In each of a robot's two swing joints, a gear's driving hub sits on a motor shaft, keyed and pushed against a shoulder. This part holds it there.

Requirements:
- Shaft: Ø14 mm, with an M5 thread in its end for a socket cap screw (head Ø8.5 mm).
- Hub: bore Ø14 mm, outside Ø24 mm. Its end face stands 2 mm beyond the shaft's end.
- The hub must be clamped firmly, without the part bottoming on the shaft.
- It should centre itself while the screw is driven, as the joint is closed up blind afterwards.
- Axial push from the gear: allow 200 N.
- It runs in gear grease at up to 6,000 rpm.
- Two per robot, 1,600 a year.

A plain washer would clamp the hub but could sit off centre, which matters at 6,000 rpm. So I turn a stepped one. Its nose, Ø13.8 mm and 1.5 mm long, enters the hub's bore and centres it. As the shaft ends 2 mm down, 0.5 mm stays free under the nose, and all the screw's force goes into the hub.

The rim is Ø22 mm, just inside the hub's Ø24 mm, and 3 mm thick. It bears on the ring between Ø14 and Ø22 mm, about 226 mm² less the keyway, so 200 N adds only some 0.9 MPa. The hole is 5.5 mm for the M5 screw.

All faces are round and share one axis. Free-cutting steel bar on a lathe suits that, and 1,600 a year are parted off one after another. A thin black finish leaves the fit of the nose alone.

The model, in build123d:

```python
"""End washer. Holds a wave generator against the motor shaft's shoulder."""

from typing import NamedTuple
from build123d import *

CLEAR = {3: 3.4, 4: 4.5, 5: 5.5, 6: 6.6, 8: 9}


class Servo(NamedTuple):
    frame: float
    flange: float
    length: float
    encoder: float
    pilot: float
    pilot_h: float
    circle: float
    screw: int
    shaft: float
    shaft_l: float


BIG_SERVO = Servo(60, 8, 68, 24, 50, 3, 70, 5, 14, 30)  # 400 W, standard 60 mm flange
END_WASHER_D, END_WASHER_T, END_WASHER_NOSE = 22, 3, 1.5


def outline(points, plane=Plane.XZ):
    """A closed polygon; on the XZ plane it is the half section of a turned piece."""
    turn = sum(a[0] * b[1] - a[1] * b[0] for a, b in zip(points, [*points[1:], points[0]]))
    with BuildSketch(plane) as figure:
        with BuildLine():
            Polyline(points if turn > 0 else points[::-1], close=True)
        make_face()
    return figure.sketch


nose, outer, hole = BIG_SERVO.shaft / 2 - 0.1, END_WASHER_D / 2, CLEAR[5] / 2
with BuildPart() as washer:
    revolve(outline([(hole, -END_WASHER_NOSE), (nose - 0.3, -END_WASHER_NOSE), (nose, 0.3 - END_WASHER_NOSE), (nose, 0), (outer, 0), (outer, END_WASHER_T), (hole, END_WASHER_T)]), Axis.Z)

result = washer.part
```
